This end piece mounts a servo motor and carries its front bearing; distances run back from the mounting face. The machine needs a 100 mm square flange, a 95 h7 pilot 3 mm high and four 7 mm holes on a 115 mm circle at 45°, and the motor frame starts at 13 mm with a 93 mm bore, 6.5 mm deep, and M4 threads at x ±29.5, y ±43.5 mm. A 25 × 52 × 15 bearing starts at 8 mm, clamped from behind by a plate with M4 threads on a 64 mm circle at 90, 210 and 330°; ahead of it turn a 33 mm circlip and a 24.9 mm shaft, and a 76.96 × 6.6 mm cover on a 0.4 mm gasket ends flush with the pilot, with screws on the same circle at 30, 150 and 270°. It bears 890 N radial, 266 N axial and 14.7 N m in coolant spray; 10,000 are needed a year.

At 10,000 a year a die casting in A380 pays: its cores form the pockets and most holes, and only the joint faces, pilot, spigot and seats need turning. The bearing seat is 52.01 mm and stops 0.2 mm short of the bearing's rear face, so the clamp plate bears on the ring and not on the hub. Pilot, bearing seat and rear spigot are held in line within 0.03 mm.

The hub wall is about 4 mm. Six ribs, 3.6 mm thick, tie it to the spigot, and cored pockets in the flange leave 5.5 mm behind the mounting face, which avoids thick metal. The spigot is 92.98 mm across with an O-ring groove.

Counterbores 5 mm deep sink the frame screws' 4 mm heads below the mounting face. The clamp screws' heads lie under the cover. The cover's own threads are blind, so nothing leaks in along them.

CAD program (build123d, mm):

```python
"""Front bracket.

z = 0 is the mounting face and +z points forward, to the machine, so the brief's distances back from that face are negative here.
The keeper is the brief's clamp plate; the seal plate is its cover, which the face screws hold.
"""

import functools
import math
from build123d import *

FLANGE = 100
FLANGE_T = 10
FLANGE_CORNERS = 130
FLANGE_BLEND = 6
PILOT_D, PILOT_H = 95, 3  # IEC 60072 flange FF115: pilot 95, four holes on 115
MOUNT_PCD, MOUNT_D = 115, 7
PLATE_D, PLATE_SEAT = 77, 7
FACE_PCD, FACE_SCREWS, FACE_START = 64, 3, 30
HEAD_BORE, HEAD_DEPTH = 7.5, 5
CLEAR_M4 = 4.5
BOLT_X, BOLT_Y = 29.5, 43.5
SIDE_POCKET, TOP_POCKET = [(45.6, 15), (48, 15), (48, 27), (40, 27)], [(16, 45), (24, 42), (24, 48), (16, 48)]
ARC_POCKET, ARC_POCKET_R, ARC_POCKET_ANGLE, CORNER_POCKET_AT, CORNER_POCKET_D, POCKET_DEPTH = (10, 2.8), 48.6, 44, (45, 33), 4.6, 8
UNDER_PILOT_R, UNDER_PILOT_W, UNDER_PILOT_H = 41.6, 2.6, 6.5
FRAME_FRONT = -13
CORNER_D = 104
RIB_T, RIB_PITCH, SIDE_RIBS = 2, 8, 8
RIBBED = (SIDE_RIBS - 1) * RIB_PITCH + RIB_T
RAIL_OUT = 34.5
SPIGOT_D, SPIGOT_L, SPIGOT_BORE = 93, 6, 87
SPIGOT_PLAY = 0.02
BREAK = 0.5  # lead-in chamfer
STOCK = 0.5  # on machined faces of castings
DRAFT, CAST_R, CAST_RIB = 1.5, 1, 3.6
PITCH = {3: 0.5, 4: 0.7, 5: 0.8, 6: 1}
DRILL_POINT = 140
BOSS_THREAD = 9.2
GROOVE_W = 2
GROOVE_DEPTH = 1.15
GROOVE_AT = 2
FRONT_BEARING = (25, 52, 15, 33.6, 7.9)  # 6205: bore, outside, width, inner ring, ball
FRONT_SEAT = -8
FRONT_BACK = FRONT_SEAT - FRONT_BEARING[2]
FRONT_HUB_D = 60
FRONT_BORE = FRONT_BEARING[1] + 0.01
CLIP_ROOM = 45
KEEPER_START, KEEPER_HEAD_DEPTH, KEEPER_BOSS = 90, 7, 12  # its own screws lie under the seal plate


def polar(radius, angle):
    return (radius * math.cos(math.radians(angle)), radius * math.sin(math.radians(angle)))


def circle_of(pcd, count, start=0):
    return [polar(pcd / 2, start + 360 * k / count) for k in range(count)]


def corners(x, y):
    return [(x, y), (-x, y), (-x, -y), (x, -y)]


def lean(height, angle=DRAFT):
    """What draft takes off a diameter over that height."""
    return 2 * abs(height) * math.tan(math.radians(angle))


BOLTS = corners(BOLT_X, BOLT_Y)
MOUNT_HOLES = circle_of(MOUNT_PCD, 4, 45)
FACE_HOLES = circle_of(FACE_PCD, FACE_SCREWS, FACE_START)
KEEPER_HOLES = circle_of(FACE_PCD, FACE_SCREWS, KEEPER_START)


def outline(points):
    """A face through (x, y) points; a third number rounds that corner."""
    with BuildSketch() as face:
        with BuildLine():
            Polyline(*[p[:2] for p in points], close=True)
        make_face()
        for x, y, radius in (p for p in points if len(p) == 3):
            fillet(face.vertices().sort_by_distance((x, y, 0))[0], radius)
    return face.sketch


def half_section(profile):
    return Plane.XZ * outline([(d / 2, *rest) for d, *rest in profile])


def filled(profile):
    """A profile closed along the axis."""
    return [(0, profile[0][1]), *profile, (0, profile[-1][1])]


def round_body(profile):
    with BuildPart() as body:
        revolve(half_section(filled(profile)), Axis.Z)
    return body.part


def cone(d, z0, z1, angle=DRAFT, *radius):
    """A boss or core pin: d at z0, and narrower by its draft at z1, where a radius may round it."""
    return round_body([(d, z0), (d - lean(z1 - z0, angle), z1, *radius)])


def drill_depth(size, thread):
    return thread + 2 * PITCH[size]


def point_of(d):
    return d / 2 / math.tan(math.radians(DRILL_POINT / 2))


def tapped_hole(size, thread, mouth=0.4):
    """A blind tapped hole with a countersunk mouth, from z = 0 down."""
    core, depth = size - PITCH[size], drill_depth(size, thread)
    return round_body([(size + mouth, 0), (size, -mouth / 2), (size, -thread), (core, -thread), (core, -depth), (0.02, -depth - point_of(core))])


def bracket_outline(across=FLANGE):
    """The envelope of the frame's ribs and rails."""
    with BuildSketch() as envelope:
        Circle(CORNER_D / 2)
        Rectangle(across, across, mode=Mode.INTERSECT)
        Rectangle(across, RIBBED)
        Rectangle(2 * RAIL_OUT, across)
        fillet(envelope.vertices(), 1.2)
    return envelope.sketch


def hub_room(hub_d, floor, rim, rib_top, rib_start, bosses):
    """The cored room between a bracket's hub and its spigot, less six ribs and the bosses (place, diameter, top)."""
    way = math.copysign(1, rim - floor)
    end = rim + way * 2 * SPIGOT_L
    with BuildPart() as room:
        revolve(half_section([(SPIGOT_BORE, end), (SPIGOT_BORE, rim), (SPIGOT_BORE - lean(rim - floor, 3), floor), (hub_d + 1, floor), (hub_d + 1 - lean(end - floor, 2), end)]), Axis.Z)
        with BuildSketch(Plane(origin=(0, 0, floor), x_dir=(1, 0, 0), z_dir=(0, 0, way))):
            with PolarLocations((hub_d + SPIGOT_BORE) / 4, 6, way * rib_start):
                Rectangle((SPIGOT_BORE - hub_d) / 2 + 4, CAST_RIB)
        extrude(amount=abs(rib_top - floor), taper=3, mode=Mode.SUBTRACT)
        for (x, y), d, top in bosses:
            with Locations(Location((x, y), math.degrees(math.atan2(y, x)))):
                add(cone(d, floor, top, 3), mode=Mode.SUBTRACT)
        fillet(room.edges().filter_by(lambda edge: abs(edge.center().Z - floor) < 1e-3), CAST_R)
    return room.part


def spigot_profile(face, way):
    """A bracket's spigot with its O-ring groove, from its end to the joint face."""
    d, root = SPIGOT_D - SPIGOT_PLAY, SPIGOT_D - 2 * GROOVE_DEPTH
    steps = [(d - 2 * BREAK, SPIGOT_L), (d, SPIGOT_L - BREAK), (d, GROOVE_AT + GROOVE_W), (root, GROOVE_AT + GROOVE_W), (root, GROOVE_AT), (d, GROOVE_AT), (d, 0)]
    return [(across, face + way * along) for across, along in steps]


def all_beyond(profile, z):
    """The room outside a turned profile, up to z."""
    return [*profile, (2 * FLANGE, profile[-1][1]), (2 * FLANGE, z), (profile[0][0], z)]


PLATE_FLOOR = PILOT_H - PLATE_SEAT
FRONT_HUB_END = FRONT_BACK + 0.2  # the keeper bears on the bearing, not on the hub
CLIP_FLOOR = FRONT_SEAT + 2
KEEPER_HEAD = PLATE_FLOOR - KEEPER_HEAD_DEPTH
SHAFT_HOLE = 26
PILOT_PROFILE = [(PILOT_D - 2 * BREAK, PILOT_H), (PILOT_D, PILOT_H - BREAK), (PILOT_D, 0)]
PLATE_RECESS = [(PLATE_D + 2 * BREAK, PILOT_H), (PLATE_D, PILOT_H - BREAK), (PLATE_D, PLATE_FLOOR), (SHAFT_HOLE, PLATE_FLOOR)]
FRONT_POCKET = [(FRONT_BORE + 2 * BREAK, FRONT_HUB_END), (FRONT_BORE, FRONT_HUB_END + BREAK), (FRONT_BORE, FRONT_SEAT),
                (CLIP_ROOM, FRONT_SEAT), (CLIP_ROOM, CLIP_FLOOR), (SHAFT_HOLE, CLIP_FLOOR), (SHAFT_HOLE, PLATE_FLOOR)]


def flange_pockets():
    """What is cored out of the back of the flange, outside the spigot."""
    with BuildPart() as pockets:
        with BuildSketch(Plane.XY.offset(FRAME_FRONT - STOCK)):
            for points in (SIDE_POCKET, TOP_POCKET):
                add(outline([(*point, 0.9) for point in points]))
            with Locations(Location(polar(ARC_POCKET_R, ARC_POCKET_ANGLE), ARC_POCKET_ANGLE + 90)):
                SlotOverall(*ARC_POCKET)
            with Locations(CORNER_POCKET_AT):
                Circle(CORNER_POCKET_D / 2)
        extrude(amount=POCKET_DEPTH, taper=2)
        mirror(about=Plane.YZ)
        mirror(about=Plane.XZ)
    return pockets.part


@functools.cache
def front_bracket_casting():
    spigot_end, hub_end, floor = FRAME_FRONT - SPIGOT_L - STOCK, FRONT_HUB_END - STOCK, PLATE_FLOOR - 3.5
    parting = Plane(origin=(0, 0, STOCK), z_dir=(0, 0, -1))
    with BuildPart() as casting:
        with BuildSketch(parting):
            add(bracket_outline(FLANGE + 10))
        extrude(amount=2 * STOCK - FRAME_FRONT, taper=DRAFT)
        with BuildSketch(parting):
            Circle(FLANGE_CORNERS)
        extrude(amount=FLANGE_T + STOCK)
        with BuildSketch(parting) as flange:
            Rectangle(FLANGE, FLANGE)
            Circle(FLANGE_CORNERS / 2, mode=Mode.INTERSECT)
            fillet(flange.vertices(), FLANGE_BLEND)
        extrude(amount=STOCK - spigot_end, taper=DRAFT, mode=Mode.INTERSECT)
        add(flange_pockets(), mode=Mode.SUBTRACT)
        add(cone(PILOT_D + 1.2, STOCK, PILOT_H + STOCK, 3))
        add(cone(SPIGOT_D + 1.3, FRAME_FRONT - STOCK, spigot_end, 2))
        add(cone(SPIGOT_BORE - 1, FRAME_FRONT - STOCK, hub_end))
        bosses = [*((at, KEEPER_BOSS, hub_end) for at in KEEPER_HOLES), *((at, 9, floor - 10) for at in FACE_HOLES)]
        add(hub_room(FRONT_HUB_D, floor, spigot_end, floor - 9, FACE_START, bosses), mode=Mode.SUBTRACT)
        with BuildSketch(Plane.XY.offset(floor - CAST_R - 0.5)):  # between the ribs the room reaches up under the pilot
            with PolarLocations(0, 6, FACE_START + 30):
                SlotArc(CenterArc((0, 0), UNDER_PILOT_R, -25, 50, mode=Mode.PRIVATE), UNDER_PILOT_W)
        extrude(amount=UNDER_PILOT_H, taper=2.5, mode=Mode.SUBTRACT)
        # cores for the plate's recess, the bearing's pocket and the screw holes
        add(cone(PLATE_D - 2 * STOCK, PILOT_H + STOCK, PLATE_FLOOR + STOCK, 3, CAST_R), mode=Mode.SUBTRACT)
        add(cone(FRONT_BEARING[1] - 0.6, hub_end, FRONT_SEAT - STOCK, 2, CAST_R), mode=Mode.SUBTRACT)
        add(cone(CLIP_ROOM - 2 * STOCK, FRONT_SEAT - STOCK, CLIP_FLOOR - STOCK, 5, CAST_R), mode=Mode.SUBTRACT)
        with Locations(*MOUNT_HOLES):
            add(cone(MOUNT_D - STOCK, STOCK, -FLANGE_T, 2.5), mode=Mode.SUBTRACT)
        with Locations(*BOLTS):
            add(cone(HEAD_BORE - STOCK, STOCK, STOCK - HEAD_DEPTH, 3), mode=Mode.SUBTRACT)
            add(cone(CLEAR_M4 - STOCK, STOCK - HEAD_DEPTH, FRAME_FRONT - STOCK, 3), mode=Mode.SUBTRACT)
        with Locations(*KEEPER_HOLES):
            add(cone(HEAD_BORE - STOCK, PLATE_FLOOR + STOCK, KEEPER_HEAD + STOCK, 3), mode=Mode.SUBTRACT)
            add(cone(CLEAR_M4 - STOCK, hub_end, KEEPER_HEAD - 1.5, 2.5), mode=Mode.SUBTRACT)
        with Locations(*FACE_HOLES):
            add(cone(4 - PITCH[4] - 0.3, PLATE_FLOOR + STOCK, PLATE_FLOOR - 8, 3), mode=Mode.SUBTRACT)
    return casting.part


with BuildPart() as bracket:
    add(front_bracket_casting())
    revolve(half_section(all_beyond([(PLATE_D, PILOT_H), *PILOT_PROFILE], PILOT_H + 2)), Axis.Z, mode=Mode.SUBTRACT)
    add(round_body([(PLATE_RECESS[0][0], PILOT_H + 2), *PLATE_RECESS]), mode=Mode.SUBTRACT)
    spigot = [(SPIGOT_BORE - 1, FRAME_FRONT - SPIGOT_L), *spigot_profile(FRAME_FRONT, -1)]
    revolve(half_section(all_beyond(spigot, FRONT_BACK)), Axis.Z, mode=Mode.SUBTRACT)
    add(round_body([(SPIGOT_BORE, FRONT_HUB_END - 2), (SPIGOT_BORE, FRONT_HUB_END), *FRONT_POCKET]), mode=Mode.SUBTRACT)
    with Locations(*MOUNT_HOLES):
        Hole(MOUNT_D / 2)
    with Locations(*BOLTS):
        CounterBoreHole(CLEAR_M4 / 2, HEAD_BORE / 2, HEAD_DEPTH)
    with Locations((0, 0, PLATE_FLOOR)):
        with Locations(*KEEPER_HOLES):
            CounterBoreHole(CLEAR_M4 / 2, HEAD_BORE / 2, KEEPER_HEAD_DEPTH)
        with Locations(*FACE_HOLES):  # blind, so that nothing leaks in along the face screws
            add(tapped_hole(4, BOSS_THREAD), mode=Mode.SUBTRACT)

result = bracket.part
```
